A slide runs in an open-topped guide block, and its punch force tends to lift its front end. This piece holds it down along one side; a second one does so on the other. Take the top of the block's side wall as height zero, and measure inward from the wall's outer face and along from mid-length.

- The wall is 178 mm long. It is 18 mm thick on one side of the block and 13.5 mm on the other; one design must serve both.
- M5 threads, 10 mm deep, lie 6.5 mm in, at -77, 0 and +77 mm.
- A plate stands against the wall's outer face and rises 10 mm above zero.
- The slide's flange lies 18 to 25 mm in, its top 0.04 mm below zero. Beyond 25 mm the slide's body rises past the wall.

Allow 250 N of lift at one end. The flange is hardened and oiled by hand. Eight a year.

The underside is a bearing face that is only loaded as the punch cuts. Cast iron suits that: it runs well against hardened steel with little oil, and continuously cast bar needs no pattern. I mill it to 178 x 24 x 10 mm.

The 24 mm width starts at the plate, covers 6 mm of the flange and leaves 1 mm to the slide's body. The screws have 0.25 mm of play to each side in their holes, so the piece can settle against the plate. The underside is one flat plane, so the 0.04 mm of running room comes from the block, its liner and the slide alone.

The thinner wall is the worse case, with 10.5 mm of overhang. If 50 mm of length carries the lift, 250 x 10.5 / 833 gives about 3 MPa.

Three M5 cap screws sit in 9.5 mm counterbores 5.5 mm deep. The heads end below the top face, and 4.5 mm of iron stays under them.

CAD program (build123d, mm):

```python
"""Long keeper.

x runs along the wall from mid-length. y = 0 is the line of screws, 6.5 mm in from the wall's outer face, and y runs outward.
z = 0 is the underside, which lies on top of the wall.
"""

import math
from functools import cache
from typing import NamedTuple
from build123d import *

PLATE_T = 24
WAY_WALL = 18
KEEPER_W, KEEPER_T, KEEPER_SCREW_IN = 24, 10, 6.5
FLANGE_W = 7


class Arm(NamedTuple):
    """Sizes of a guide block with its slide and cylinder; this piece uses only way_l, the block's length."""
    name: str
    half: float  # half the outside width of the channel
    end: float
    bore: float
    barrel: float
    square: float  # head and cap
    ties: float  # between tie rods
    head: float  # the head's front face
    head_t: float
    cap_t: float
    head_lug: float
    cap_lug: float
    lug_screws: tuple
    lug_dowel: float
    way: float  # middle of the way block
    way_l: float
    way_screws: float  # to each side of that middle
    gib_screws: float
    slide: float  # front face of the slide, drawn back
    slide_l: float
    body_l: float
    seat_l: float
    tip: float  # tip of the punch, drawn back
    punch_screws: tuple  # from the heel of the punch, and across
    coupler_d: float
    coupler_flats: float
    foot_screws: tuple  # from under the top plate

    @property
    def gap(self):
        return self.half - PLATE_T

    @property
    def flange(self):
        return self.gap - WAY_WALL

    @property
    def body(self):
        return self.flange - FLANGE_W

    @property
    def length(self):
        return self.end - self.head

    @property
    def punch_l(self):
        return self.slide + self.seat_l - self.tip


LONG = Arm("Long", half=90, end=550, bore=101.6, barrel=108, square=124, ties=92, head=393, head_t=46, cap_t=33, head_lug=52, cap_lug=52,
           lug_screws=(416, 534), lug_dowel=436, way=207, way_l=178, way_screws=69, gib_screws=57, slide=155, slide_l=166, body_l=166,
           seat_l=63, tip=127, punch_screws=((-13, 0), (-40, 0)), coupler_d=40, coupler_flats=36, foot_screws=(170, 460))
WAY = {"+X": Vector(1, 0, 0), "-X": Vector(-1, 0, 0), "+Y": Vector(0, 1, 0), "-Y": Vector(0, -1, 0), "+Z": Vector(0, 0, 1), "-Z": Vector(0, 0, -1)}
PITCH = {4: 0.7, 5: 0.8, 6: 1, 8: 1.25, 10: 1.5, 16: 2, 20: 2.5}
CLEARANCE = {4: 4.5, 5: 5.5, 6: 6.6, 8: 9, 10: 11}
COUNTERBORE = {5: 9.5, 6: 13}  # M6 with a washer
MOUTH, DRILL_POINT, REAM_STOCK = 0.4, 140, 0.2


class Holes(NamedTuple):
    """Like holes in one face: drill, tap, ream, flat, counterbore or countersink."""
    kind: str
    size: float
    face: str
    at: list
    depth: float
    blind: bool = False
    sunk: float = 0  # how far a screw's seat lies under the face
    fine: float = 0  # pitch, if not coarse

    @property
    def pitch(self):
        return self.fine or PITCH[self.size]

    @property
    def drill(self):
        if self.kind == "tap":
            return round(self.size - self.pitch + 0.01, 1)
        if self.kind == "ream":
            return round(self.size - REAM_STOCK, 1)
        return CLEARANCE[self.size] if self.kind.startswith("counter") else self.size

    @property
    def drill_depth(self):
        return self.depth + (2.5 * self.pitch if self.kind == "tap" else 0.5)

    @property
    def mouth(self):
        """Across the countersink, or the chamfer at the hole's mouth."""
        return round(2.24 * self.size + 2 * self.sunk if self.kind == "countersink" else self.size + 2 * MOUTH, 2)


def facing(point, way):
    """A place whose z axis points along way."""
    return Plane(Vector(point), z_dir=WAY.get(way, way) if isinstance(way, str) else way).location


def half_section(*points):
    """The half section (r, z) of a round piece."""
    with BuildSketch(Plane.XZ) as section:
        Polygon(*points, align=None)
    return section.sketch


def outline(corners, plane=Plane.XY):
    """A sketch through corners (x, y, radius)."""
    with BuildSketch(plane) as shape:
        Polygon(*[c[:2] for c in corners], align=None)
        for x, y, r in corners:
            if r:
                fillet(shape.vertices().sort_by_distance((x, y, 0))[0], r)
    return shape.sketch


def rectangle(x0, x1, y0, y1, r=0):
    return [(x0, y0, r), (x1, y0, r), (x1, y1, r), (x0, y1, r)]


def cutter(holes):
    """The room that one hole takes, under z = 0."""
    r = holes.drill / 2 if holes.kind.startswith("counter") else holes.size / 2
    mouth = {"countersink": [(holes.mouth / 2, 0), (r, r - holes.mouth / 2)],
             "counterbore": [(COUNTERBORE.get(holes.size, 0) / 2, 0), (COUNTERBORE.get(holes.size, 0) / 2, -holes.sunk), (r, -holes.sunk)],
             "flat": [(r, 0)]}.get(holes.kind, [(r + MOUTH, 0), (r, -MOUTH)])
    floor = [(0, -holes.depth)]
    if holes.blind and holes.kind in ("tap", "ream"):
        pilot = holes.drill / 2
        floor = [(pilot, -holes.depth), (pilot, -holes.drill_depth), (0, -holes.drill_depth - pilot / math.tan(math.radians(DRILL_POINT / 2)))]
    with BuildPart(mode=Mode.PRIVATE) as room:
        revolve(half_section((0, 0), *mouth, (r, -holes.depth), *floor), Axis.Z)
    return room.part


def drill(table):
    """Cuts a table of holes into the piece that is being built."""
    for holes in table.values():
        room = cutter(holes)
        with Locations(*[facing(p, holes.face) for p in holes.at]):
            add(room, mode=Mode.SUBTRACT)


def keeper_screws(arm):
    return [s * (arm.way_l / 2 - 12) for s in (-1, 0, 1)]


def keeper_holes(arm):
    return {"way": Holes("counterbore", 5, "+Z", [(x, 0, KEEPER_T) for x in keeper_screws(arm)], KEEPER_T, sunk=5.5)}


def keeper_outline(arm):
    return rectangle(-arm.way_l / 2, arm.way_l / 2, KEEPER_SCREW_IN - KEEPER_W, KEEPER_SCREW_IN)


def keeper(arm):
    with BuildPart() as bar:
        extrude(outline(keeper_outline(arm)), KEEPER_T)
        drill(keeper_holes(arm))
    return bar.part


@cache
def make_long_keeper():
    return keeper(LONG)


result = make_long_keeper()
```
